The upper body of a reception robot stands on a column of four steel tubes. This part joins the tubes to the deck below and spreads their load.

Datum: the column's axis, on top of the deck; x to the side, y to the back.

- Four tubes, 25 mm square with 1.5 mm walls, stand on it at (±85, ±60), joined for good.
- Four posts under the deck offer M8 threads at (±112, ±60). The column must come off from above.
- Cable looms rise through the deck's opening, 120 x 70 mm, in the middle.
- A cover surrounds the part: its opening is 270 wide and begins 86 in front of the axis.
- A sheet lies 10.8 mm above the deck, with a 24 mm square opening over each post.
- When a visitor leans on the robot, each tube pulls or pushes with up to 280 N.
- Indoors; 100 a year.

Steel tubes joined for good suggest welding, so the foot is S235 plate, cut flat by laser and coated after welding.

The tubes stand 27 mm inboard of the screws, so a pulling tube bends the plate between them. From the tube's wall to the screw is 14.5 mm: 280 N x 14.5 mm over a 45 mm strip, 4 mm thick, gives 34 MPa. That is low for S235, and 4 mm also takes a fillet weld on a 1.5 mm wall without much distortion.

The outline of 256 x 160 mm keeps 7 mm from the cover at the sides and 6 in front. The screw holes are 9 mm. An M8 cap head leaves 8 mm to the tube, which is room for the weld. The middle opening repeats the deck's 120 x 70, so no edge stands in the looms' way. An 8 mm hole under each tube vents it.

CAD program (build123d, mm):

```python
"""Column foot."""

import functools
from build123d import *

COVER_OPENING = (270, {-1: 86, 1: 224})  # of the cover's opening: width, and reach from the column's axis to the front (-1) and to the back (1)
CLEAR = {3: 3.4, 4: 4.5, 5: 5.5, 6: 6.6, 8: 9}  # holes for screws, ISO 273 medium
POSTS = [(x, y) for x in (-112, 112) for y in (-60, 60)]
LOOM_HOLE = (120, 70)
FOOT_T = 4
TUBE_X, TUBE_Y = 85, 60
TUBES = [(x, y) for x in (-TUBE_X, TUBE_X) for y in (-TUBE_Y, TUBE_Y)]


def circles(points, d, plane=Plane.XY):
    with BuildSketch(plane) as sketch:
        with Locations(*points):
            Circle(d / 2)
    return sketch.sketch


@functools.cache
def make_column_foot():
    with BuildPart() as foot:
        with BuildSketch():
            RectangleRounded(COVER_OPENING[0] - 14, 2 * COVER_OPENING[1][-1] - 12, 10)
            RectangleRounded(*LOOM_HOLE, 15, mode=Mode.SUBTRACT)
            add(circles(POSTS, CLEAR[8]), mode=Mode.SUBTRACT)
            add(circles(TUBES, 8), mode=Mode.SUBTRACT)  # vents
        extrude(amount=FOOT_T)
    return foot.part


result = make_column_foot()
```
